Please design the palm of a three-finger soft air gripper. It closes the air chambers of the layer above and must hold its length within about 5%, so that the fingers curl towards it when the upper side stretches.

Datum: z = 0 is the joint with the upper layer, and the origin is the hub's centre. The upper layer is Shore 00-30 silicone with a 2 mm roof over its chambers. Its outline, which yours must match, is three fingers 16 mm wide at 285, 45 and 165 degrees from x. Their round tips have 8 mm radius, centred 55 mm out. The chambers are open at z = 0.

Air reaches 0.5 bar. The underside holds a smooth 55 mm polythene ball, with up to 20 g in all; the ball touches under the hub and near the fingertips. The hand is washed in soapy water. We need 100 a year.

The palm must bend easily but hardly stretch, and it must bond to soft silicone. I cast it in platinum-cure silicone of Shore A 30, about six times as stiff as the roof. At 3.5 mm thick against the roof's 2 mm, it resists stretch about 6 x 3.5 / 2 = 10 times as much. 

It is poured into an open tray with its underside down. The levelled top becomes the flat bond face at z = 0, and one simple tray suits 100 a year.

Dimples in the tray's floor form the grip features. Each finger has two rows of five bumps, 4 mm across and 1 mm high, from 15 to 55 mm out, so the last pair lies near the tip, where the finger presses. The rows are 8 mm apart, which leaves 2 mm to the finger's edge. A 16 mm pad, also 1 mm high, meets the ball under the hub.

The part in CadQuery (millimetres):

```python
"""Sealing layer. The lower casting; its flat face, which is bonded, lies on z = 0."""

import cadquery as cq

FINGERS = 3
FINGER_W = 16
FINGER_L = 55  # from the hub's centre to the centre of the round tip
FIRST_FINGER = 285  # degrees from a layer's own x axis
BASE_T = 3.5
BUMPS = 5  # in each row; the last lies at FINGER_L
BUMP_ROWS = 2
BUMP_PITCH = 10
BUMP_ROW_PITCH = 8
BUMP_D = 4
BUMP_H = 1
PAD_D = 16
BUMP_ROW = (BUMPS - 1) * BUMP_PITCH


def star(thickness, width=FINGER_W):
    """Three round-tipped fingers that meet at the origin."""
    finger = (
        cq.Workplane("XY")
        .moveTo(0, -width / 2)
        .lineTo(FINGER_L, -width / 2)
        .threePointArc((FINGER_L + width / 2, 0), (FINGER_L, width / 2))
        .lineTo(0, width / 2)
        .close()
        .extrude(thickness)
    )
    body = cq.Workplane("XY")
    for i in range(FINGERS):
        angle = FIRST_FINGER + i * 360 / FINGERS
        turned = finger.rotate((0, 0, 0), (0, 0, 1), angle)
        body = turned if i == 0 else body.union(turned)
    return body


layer = star(-BASE_T)

# pad under the hub
pad = cq.Workplane("XY", origin=(0, 0, -BASE_T)).circle(PAD_D / 2).extrude(-BUMP_H)
layer = layer.union(pad)

# grip bumps
bumps = (
    cq.Workplane("XY", origin=(FINGER_L - BUMP_ROW / 2, 0, -BASE_T))
    .rarray(BUMP_PITCH, BUMP_ROW_PITCH, BUMPS, BUMP_ROWS)
    .circle(BUMP_D / 2)
    .extrude(-BUMP_H)
)
for i in range(FINGERS):
    angle = FIRST_FINGER + i * 360 / FINGERS
    layer = layer.union(bumps.rotate((0, 0, 0), (0, 0, 1), angle))

result = layer
```
